- Holds a clear plastic cover on a meter transformer, and carries the utility's seal.
- Datum: the seat under the head, z up. The cover there is 1 mm thick with a 2.8 mm hole, in a square recess 5.6 mm wide.
- Below it sits a square M3 nut, 0.5 mm pitch, from z −3.2 to −5.0 mm.
- The cover's raised ends reach z 6.3 mm; the head must not stand above them.
- Sealing wire of 1 mm runs from the head to holes in the cover's side walls at z 2.8 mm, and must stop the screw from turning.
- Once released, the screw stays in the cover.
- Worked by a cross-head driver, turned only snug. Indoors, 30,000 a year.

The load is small; the seal and the captive fit shape this screw. It is cold-headed from C10C steel, with a rolled thread, and nickel plated.

The head is 5.2 mm across, to fit the recess, and 5.5 mm tall. Two crossed 1.6 mm holes pass through it 1.7 mm above the seat, so one always lies within 45° of the wire's direction. The driver's recess is 1.8 mm deep and leaves 1.2 mm of steel above the holes.

Under the head, 3.1 mm is left unrolled at 2.67 mm diameter. This neck turns freely in the 2.8 mm hole, while the M3 thread can't drop back through it. The thread is 1.9 mm long, enough to fill the nut. Four turns lift it 2 mm and free it, just before it meets the cover's underside at 2.1 mm.

The corner where the neck meets the head, at z 0, has a 0.15 mm radius, since a sharp corner there wears the heading die and invites cracks. The radius spreads to 2.97 mm under the head, wider than the 2.8 mm hole, and on a sharp-edged hole it would hold the head 0.03 mm off its seat. The cover's designer is therefore asked for a 0.2 mm chamfer round the top of the hole.

The model, in FreeCAD:

```python
"""Sealing screw."""

import FreeCAD as App
import Part
from FreeCAD import Vector

SEAL_HEAD, SEAL_HEAD_R, SEAL_HOLE_D, SEAL_HOLE_Z = (5.2, 5.5), 0.2, 1.6, 1.7
SEAL_D, SEAL_PITCH, SEAL_L = 3, 0.5, 5  # M3
SEAL_NECK_D, SEAL_NECK_L, SEAL_NECK_R = SEAL_D - 0.65 * SEAL_PITCH, 3.1, 0.15  # the blank is left unrolled under the head
CROSS_L, CROSS_W, CROSS_DEPTH = 3.6, 0.9, 1.8  # the wings of the cross recesses have straight walls
CROSS_CONE = (1.3, 1.9)  # room for the driver's core, at the floor and at the mouth


def cross_recess():
    wing_x = Part.makeBox(CROSS_L, CROSS_W, CROSS_DEPTH, Vector(-CROSS_L / 2, -CROSS_W / 2, 0))
    wing_y = Part.makeBox(CROSS_W, CROSS_L, CROSS_DEPTH, Vector(-CROSS_W / 2, -CROSS_L / 2, 0))
    return wing_x.fuse(wing_y).removeSplitter()


def make_recess():
    core = Part.makeCone(CROSS_CONE[0] / 2, CROSS_CONE[1] / 2, CROSS_DEPTH)
    return cross_recess().fuse(core).removeSplitter()


head_d, head_h = SEAL_HEAD
screw = Part.makeCylinder(head_d / 2, head_h)
screw = screw.makeFillet(SEAL_HEAD_R, [e for e in screw.Edges if isinstance(e.Curve, Part.Circle)])

shank = Part.makeCylinder(SEAL_D / 2, SEAL_L - SEAL_NECK_L, Vector(0, 0, -SEAL_L))
neck = Part.makeCylinder(SEAL_NECK_D / 2, SEAL_L, Vector(0, 0, -SEAL_L))
screw = screw.multiFuse([shank, neck]).removeSplitter()

tip_edge = min(screw.Edges, key=lambda e: e.CenterOfMass.z)
screw = screw.makeChamfer(SEAL_HEAD_R, [tip_edge])
# Of the edges at the seat's height, the neck's is the shortest
neck_edge = min((e for e in screw.Edges if abs(e.CenterOfMass.z) < 1e-4), key=lambda e: e.Length)
screw = screw.makeFillet(SEAL_NECK_R, [neck_edge])

screw = screw.cut(make_recess().translated(Vector(0, 0, head_h - CROSS_DEPTH)))

hole_x = Part.makeCylinder(SEAL_HOLE_D / 2, 2 * head_d, Vector(-head_d, 0, SEAL_HOLE_Z), Vector(1, 0, 0))
hole_y = Part.makeCylinder(SEAL_HOLE_D / 2, 2 * head_d, Vector(0, -head_d, SEAL_HOLE_Z), Vector(0, 1, 0))
screw = screw.cut(hole_x).cut(hole_y)

result = screw.removeSplitter()
Part.show(result)
```
